- A glove box has a clear, framed lid, 890 mm wide and about 2.6 kg, that swings up about its top edge and stays where it is left. This rail is the frame's top member.
- Datum: the middle of the lid's top edge, on the outer face.
- Two friction hinges, 4 N·m each, lie on the outer face. Their M4 screws are 386 and 402 mm to either side and 12.1 mm below the edge; the leaves end 9 mm below the screws.
- Corner blocks begin 425 mm to either side, with legs 18 mm long and 17.08 mm across their ribs.
- Pane: 3 mm polycarbonate, 3 to 6 mm behind the outer face, its edge 23 mm below the datum. It wears a conductive rubber channel, 10 mm deep, squeezed from 6.6 to 6 mm wide.
- A sponge seal is stuck to the back, 20 mm behind the outer face, 2.5 to 8.5 mm below the edge. It needs an unbroken seat.
- Dry nitrogen at 75 Pa inside; -20 to +70 °C. Charge leaves the lid through the hinges.
- Yearly need: 300.

The hinges' torque enters the lid here, on a thin hollow bar that must also hold a pane and seal. The rail is extruded in 6063-T6 as a 20 mm square tube with 1.5 mm walls and one groove, 6 mm wide and 10 mm deep. It is cut to 850 mm, and its lips are mitred at 45° to meet the stiles.

When a hinge resists with 4 N·m, its leaf pries about the tube's lower edge, 7.9 mm below the screws: 4 / 0.0079 / 2 = about 250 N on each. The wall would give an M4 thread only two turns, so four 6 mm holes take rivet nuts instead. They are countersunk to 7 mm, which lets the nuts sit flush under the leaves.

The holes pass through the outer wall only. The back stays whole, so the seal has its unbroken seat and gas has no way into the tube there. The outermost holes start 20 mm from the rail's ends, 2 mm beyond the corner legs.

The model, in FreeCAD:

```python
"""Lid top rail. The origin is the brief's datum; y runs down the lid and z inward from the outer face."""

import FreeCAD as App
import Part
from FreeCAD import Vector

X, Y, Z = Vector(1, 0, 0), Vector(0, 1, 0), Vector(0, 0, 1)
BOTH = (-1, 1)
WIDTH = 890
TOP = 700
SILL_Z, LEAN = 305, 35
TILT = App.Rotation(X, -LEAN)
SLOPE, OUTWARD = TILT.multVec(Z), TILT.multVec(Y * -1)
TUBE, WALL, LIP, GROOVE, EDGE_R = 20, 1.5, 10, 6, 1.5
SILL = (180 - LEAN, 27)
LID_H, LID_START, GAP = 460, SILL[1] - TUBE, 2.7
FRICTION_R = 5
FRICTION_PITCH = 16
FRICTION_X = 394
FRICTION_MOVING = 14
RIVET_4 = 6
RIVET_SINK = 0.5


def pair(pitch, middle=0):
    return [middle - pitch / 2, middle + pitch / 2]


def clear(span):
    """The length of the bar between two square corners."""
    return span - 2 * TUBE


SILL_EDGE = Vector(WIDTH / 2, 0, SILL_Z)
LID = SILL_EDGE + SLOPE * (LID_START + LID_H / 2) + OUTWARD * (GAP + TUBE)
LID_AXIS = SILL_EDGE + OUTWARD * (GAP + TUBE + FRICTION_R)
LID_AXIS = LID_AXIS + SLOPE * ((TOP + FRICTION_R - LID_AXIS.z) / SLOPE.z)


def drilled(places, offset, d, sink):
    """Holes through the front wall, which carries the first lip."""
    holes = []
    for x in places:
        origin = Vector(x, offset, 0)
        holes.append(Part.makeCylinder(d / 2, WALL, origin, Z))
        holes.append(Part.makeCone(d / 2 + sink, d / 2, sink, origin, Z))
    return holes


def bar(length, holes):
    """A bar along x, its outer edge on the axis. The lips of the groove are mitred to meet those of the next bar."""
    piece = Part.makeBox(length, TUBE, TUBE, Vector(-length / 2, 0, 0))
    outer_edge = [e for e in piece.Edges if e.CenterOfMass.Length < 0.001]
    piece = piece.makeFillet(EDGE_R, outer_edge)
    bore = TUBE - 2 * WALL
    piece = piece.cut(Part.makeBox(length, bore, bore, Vector(-length / 2, WALL, WALL)))

    end = length / 2 - LIP
    lips = []
    for z in (0, WALL + GROOVE):
        points = [
            Vector(-length / 2, TUBE, z),
            Vector(length / 2, TUBE, z),
            Vector(end, TUBE + LIP, z),
            Vector(-end, TUBE + LIP, z),
        ]
        profile = Part.Face(Part.makePolygon(points + points[:1]))
        lips.append(profile.extrude(Z * WALL))
    piece = piece.multiFuse(lips).removeSplitter()

    return piece.cut(holes)


screws = [x for k in BOTH for x in pair(FRICTION_PITCH, k * FRICTION_X)]

result = bar(clear(WIDTH), drilled(screws, LID_H / 2 + FRICTION_MOVING - (LID_AXIS - LID).dot(SLOPE), RIVET_4, RIVET_SINK))
Part.show(result)
```
